Both ends of this spindle hold tools in a lathe's live tool holder: an ISO 15488 ER11 collet and M14 x 0.75 nut in front, ER16 and M22 x 1.5 behind. Back from the front end it carries a lock ring from 9.5 to 24 mm (M14 thread to 20.5, then a 15 mm pilot bore), a 15 mm bore bearing to 31, a spacer, a gear (16 mm bore, 5 mm key) from 37 to 51, a spacer, and a pair of 17 mm bore bearings from 59 to 73, followed by a retainer to 82 with a 22 mm seal. Loads are 4 N m, 800 N of thrust and 400 N sideways at either nose, at up to 5,000 rpm; the tapers may run out by 0.01 mm, the spindle enters from the rear, and a spanner must hold it while a nut is tightened. We make 300 a year.

Entry from the rear means that the seats grow rearward: 15, 16 and 17 mm, then a 22 mm shoulder. The lock ring draws the whole stack against that shoulder, and the 22 mm land behind it carries the seal.

Tapers and seal land need a hard skin and little distortion, so the steel is 31CrMoV9, turned, keywayed and nitrided. Journals, shoulder and both tapers are ground afterwards to hold the runout. The seal land is plunge-ground too, so that no turning marks pump past the lip.

Each nose has an 8 degree taper and a bore 30 mm deep for tool shanks. The middle stays solid. The weakest section is the front thread's relief, 12.6 mm outside and 7.5 inside: 400 N acting 21.7 mm away gives 51 MPa in bending, on top of the lock ring's clamping tension.

Behind the retainer a 19.5 mm neck has two flats, 17 mm apart and 5 mm long. A thin spanner there takes the torque of either nut. Fillets of 0.5 mm close both ends of the neck. The rear thread is 18 mm long and the spindle 106 mm.

The model, in FreeCAD:

```python
"""Spindle, its front end at z = 0. Names in _Y are places in the tool holder, whose zero lies 2 mm behind that end."""

from math import radians, tan

import FreeCAD as App
import Part
from FreeCAD import Vector

EDGE, LEAD = 0.5, 0.3  # chamfers where the threads begin, and lead-ins of seats
FRONT_BEARING_BORE, NOSE_BEARING_BORE = 15, 17  # 6902, 7903
REAR_SEAL_BORE = 22
KEY_WIDTH, KEY_LENGTH, KEY_IN_SHAFT = 5, 12, 3
INPUT_Y = 81
HUB_FILLET = 0.5
MITRE_MOUNTING = 26  # bevel gear on the shaft that drives the spindle: from its back face to its mate's axis, at INPUT_Y
SPUR_FACE, SPUR_HUB_BORE, SPUR_HUB_WIDTH = 8, 16, 14
MITRE_BACK_Y = INPUT_Y - MITRE_MOUNTING
SPUR_Y = MITRE_BACK_Y - SPUR_HUB_WIDTH  # the front of the teeth, on the spindle's gear and on the one that drives it
FRONT_Y = 7
FOOT_END_Y = 80
DRAW = 0.5  # a seat ends so far inside what is clamped on it
SPLASH_BORE, SPLASH_WIDTH, SPLASH_SUNK = 14, 7.5, 0.5
SPLASH_LAND_L, SPLASH_PILOT_L = 7, 3.5  # the lock ring's own seal land, and the pilot bore that centres the ring
SPLASH_L = SPLASH_WIDTH + SPLASH_LAND_L
SPLASH_THREAD_L = SPLASH_L - SPLASH_PILOT_L
RELIEF_DEPTH = 0.7
RING_L = 9
INNER_SPACER_Y = SPUR_Y + SPUR_FACE
HUB_Y, SHOULDER_Y = INNER_SPACER_Y - SPUR_HUB_WIDTH, FOOT_END_Y - RING_L
ER11, ER16, TAPER_ANGLE, TOOL_BORE_DEPTH = (11, 7.5), (16, 10.5), 8, 30  # mouth, and the bore behind the taper
NOSE_PROUD, NOSE_RELIEF_W = 9.5, 1.2  # the relief lies inside the lock ring
NOSE_Y, NOSE_L = FRONT_Y + SPLASH_SUNK - NOSE_PROUD, NOSE_PROUD + SPLASH_THREAD_L + NOSE_RELIEF_W
NOSE_D = SPLASH_BORE
REAR_NOSE_D, REAR_NOSE_L, REAR_NOSE_CHAMFER = 22, 18, 1  # its end, inside the nut
NECK_D, NECK_L = 19.5, 6
FLATS_AF, FLATS_L, FLATS_TURN = 17, NECK_L - 2 * HUB_FILLET, 105  # a spanner holds the spindle here against either nut
SHOULDER_AT, NECK_AT = SHOULDER_Y - NOSE_Y, FOOT_END_Y - NOSE_Y
GEAR_SEAT_AT, REAR_NOSE_AT = HUB_Y + DRAW - NOSE_Y, NECK_AT + NECK_L
JOURNAL_AT, SPINDLE_L = GEAR_SEAT_AT + SPUR_HUB_WIDTH, REAR_NOSE_AT + REAR_NOSE_L


def taper_length(mouth_d, bore):
    return (mouth_d - bore) / 2 / tan(radians(TAPER_ANGLE))


def lead_in(d, z, size):
    """The two profile points of a chamfer where a larger diameter begins."""
    return [(d / 2 - size, z), (d / 2, z + size)]


def lead_out(d, z, size):
    """The two profile points of a chamfer where a diameter ends."""
    return [(d / 2, z - size), (d / 2 - size, z)]


def key_seat(d, z):
    """The cutter of a keyway on the +x side of a shaft."""
    x, r, h = d / 2 - KEY_IN_SHAFT, KEY_WIDTH / 2, (KEY_LENGTH - KEY_WIDTH) / 2
    a, b = Vector(x, -r, z - h), Vector(x, -r, z + h)
    c, e = Vector(x, r, z + h), Vector(x, r, z - h)
    slot = Part.Wire([
        Part.LineSegment(a, b).toShape(),
        Part.Arc(b, Vector(x, 0, z + h + r), c).toShape(),
        Part.LineSegment(c, e).toShape(),
        Part.Arc(e, Vector(x, 0, z - h - r), a).toShape(),
    ])
    return Part.Face(slot).extrude(Vector(KEY_WIDTH, 0, 0))


# Half section (radius, z), from the floor of the front bore to that of the rear one
front_mouth_d, front_bore = ER11
rear_mouth_d, rear_bore = ER16
profile = [
    (0, TOOL_BORE_DEPTH),
    (front_bore / 2, TOOL_BORE_DEPTH),
    (front_bore / 2, taper_length(front_mouth_d, front_bore)),
    (front_mouth_d / 2, 0),
    *lead_in(NOSE_D, 0, EDGE),
    (NOSE_D / 2, NOSE_L - NOSE_RELIEF_W),
    (NOSE_D / 2 - RELIEF_DEPTH, NOSE_L - NOSE_RELIEF_W),
    (NOSE_D / 2 - RELIEF_DEPTH, NOSE_L),
    *lead_in(FRONT_BEARING_BORE, NOSE_L, LEAD),
    (FRONT_BEARING_BORE / 2, GEAR_SEAT_AT),
    *lead_in(SPUR_HUB_BORE, GEAR_SEAT_AT, LEAD),
    (SPUR_HUB_BORE / 2, JOURNAL_AT),
    *lead_in(NOSE_BEARING_BORE, JOURNAL_AT, LEAD),
    (NOSE_BEARING_BORE / 2, SHOULDER_AT),
    (REAR_SEAL_BORE / 2, SHOULDER_AT),
    *lead_out(REAR_SEAL_BORE, NECK_AT, LEAD),
    (NECK_D / 2, NECK_AT),
    (NECK_D / 2, REAR_NOSE_AT),
    *lead_in(REAR_NOSE_D, REAR_NOSE_AT, EDGE),
    *lead_out(REAR_NOSE_D, SPINDLE_L, REAR_NOSE_CHAMFER),
    (rear_mouth_d / 2, SPINDLE_L),
    (rear_bore / 2, SPINDLE_L - taper_length(rear_mouth_d, rear_bore)),
    (rear_bore / 2, SPINDLE_L - TOOL_BORE_DEPTH),
    (0, SPINDLE_L - TOOL_BORE_DEPTH),
]
points = [Vector(0, r, z) for r, z in profile]
spindle = Part.Face(Part.makePolygon(points + points[:1])).revolve(Vector(0, 0, 0), Vector(0, 0, 1), 360)

neck_rims = [e for e in spindle.Edges
             if isinstance(e.Curve, Part.Circle) and abs(e.Curve.Radius - NECK_D / 2) < 1e-3]
spindle = spindle.makeFillet(HUB_FILLET, neck_rims)

spindle = spindle.cut(key_seat(SPUR_HUB_BORE, GEAR_SEAT_AT + SPUR_HUB_WIDTH / 2))

flat = Part.makeBox(NECK_D, NECK_D, FLATS_L, Vector(FLATS_AF / 2, -NECK_D / 2, NECK_AT + HUB_FILLET))
for turn in (FLATS_TURN, FLATS_TURN + 180):
    spindle = spindle.cut(flat.rotated(Vector(0, 0, 0), Vector(0, 0, 1), turn))

result = spindle
Part.show(result)
```
